One push from below must free the four folded arms of a toy quadcopter and work its power switch. Heights are from the collar on which the plunger rests, around a 10 mm hole, 1.4 mm deep, in the base. Pushed up, it lifts four catch heels 2.9 mm from the centre line, 1.25 mm up, and stops after 1 mm against four pegs 7.8 mm out, 1.9 mm up; a hard press is 30 N. Posts 6.7 mm out stand midway between the pegs. A 2.3 mm guide bore begins at 42.6 mm, in a boss that also backs a return spring 4 mm across and 7.2 mm long. The switch's button ends at 45.7 mm, closes the switch when pressed 0.5 mm and may be pressed 1.6 mm. Folded propeller hubs come within 2.6 mm of the centre line. It runs dry and indoors, 60,000 a year.

Acetal slides on ABS without grease, and the part is a turned shape, so it is injection moulded with the mould split along the stem.

The button is 9.6 mm across, with 0.2 mm of play all round, and stands 0.7 mm below the base. Above it a 1 mm flange, 16 mm across, rests on the collar, lifts the heels and meets the pegs. Four flats, 6.45 mm from the axis, let it pass the posts and leave full corners under the pegs. At 30 N each corner takes 7.5 N and bends at about 17 N/mm², and none of that load reaches the long stem.

The stem is 2.9 mm thick and clears the propeller hubs by 1.15 mm. A 4.6 mm collar seats the return spring. The 2 mm tip runs in the guide bore and ends 0.05 mm short of the switch, so a full stroke presses the switch 0.95 mm, past the 0.5 mm that closes it and inside its 1.6 mm.

The part in CadQuery (millimetres):

```python
"""Button plunger. Its zero height is the toy's middle seam, 28.4 mm above the collar on which the plunger rests."""

import math

import cadquery as cq

DECK_Z = 21.4
GUIDE_Z = 14.2
BUTTON_D = 9.6
BUTTON_Z = -30.5
BUTTON_DOME = 0.25
TRAVEL = 1
COLLAR_TOP, FLANGE_D, FLANGE_T, FLANGE_DROP = -28.4, 16, 1, 0.1
FLANGE_FLAT = 6.45  # four flats pass the posts and keep the flange's corners under the pegs
STEM_D, STEM_TIP_D, SEAT_D, SEAT_Z, SEAT_T = 2.9, 2, 4.6, 7, 1
SWITCH_H = 4.1
SWITCH_GAP = 0.05  # the plunger presses the switch about 0.5 past closing and 0.6 short of its end
FAR = 30  # half the length of the square prism that cuts the flats

flange_top, shoulder, tip = COLLAR_TOP + FLANGE_T, GUIDE_Z - TRAVEL - 0.6, DECK_Z - SWITCH_H - SWITCH_GAP
button, flange, stem, seat, pin = (d / 2 for d in (BUTTON_D, FLANGE_D, STEM_D, SEAT_D, STEM_TIP_D))

dome_r = ((button - 0.3) ** 2 + BUTTON_DOME**2) / (2 * BUTTON_DOME)
dome_mid = math.atan2(BUTTON_DOME, button - 0.3)  # half the angle of the dome's arc

flats = (
    cq.Workplane("XY", origin=(0, 0, BUTTON_Z - 1))
    .box(2 * FLANGE_FLAT, 2 * FLANGE_FLAT, 2 * FAR, centered=(True, True, False))
    .rotate((0, 0, 0), (0, 0, 1), 45)
)

plunger = (
    cq.Workplane("XZ")  # radius and height
    .moveTo(0, BUTTON_Z)
    .threePointArc(
        (dome_r * math.sin(dome_mid), BUTTON_Z + dome_r * (1 - math.cos(dome_mid))),
        (button - 0.3, BUTTON_Z + BUTTON_DOME),
    )
    .polyline(
        [
            (button, BUTTON_Z + BUTTON_DOME + 0.3), (button, COLLAR_TOP), (button + 1.2, COLLAR_TOP),
            (flange, COLLAR_TOP + FLANGE_DROP / 2), (flange, flange_top - FLANGE_DROP), (stem + 0.3, flange_top), (stem, flange_top + 0.3),
            (stem, SEAT_Z - SEAT_T - 0.5), (seat, SEAT_Z - SEAT_T), (seat, SEAT_Z), (stem, SEAT_Z),
            (stem, shoulder), (pin, shoulder), (pin, tip - 0.3), (pin - 0.3, tip), (0, tip),
        ],
        includeCurrent=True,
    )
    .close()
    .revolve(360, (0, 0, 0), (0, 1, 0))
    .intersect(flats)
)

result = plunger
```
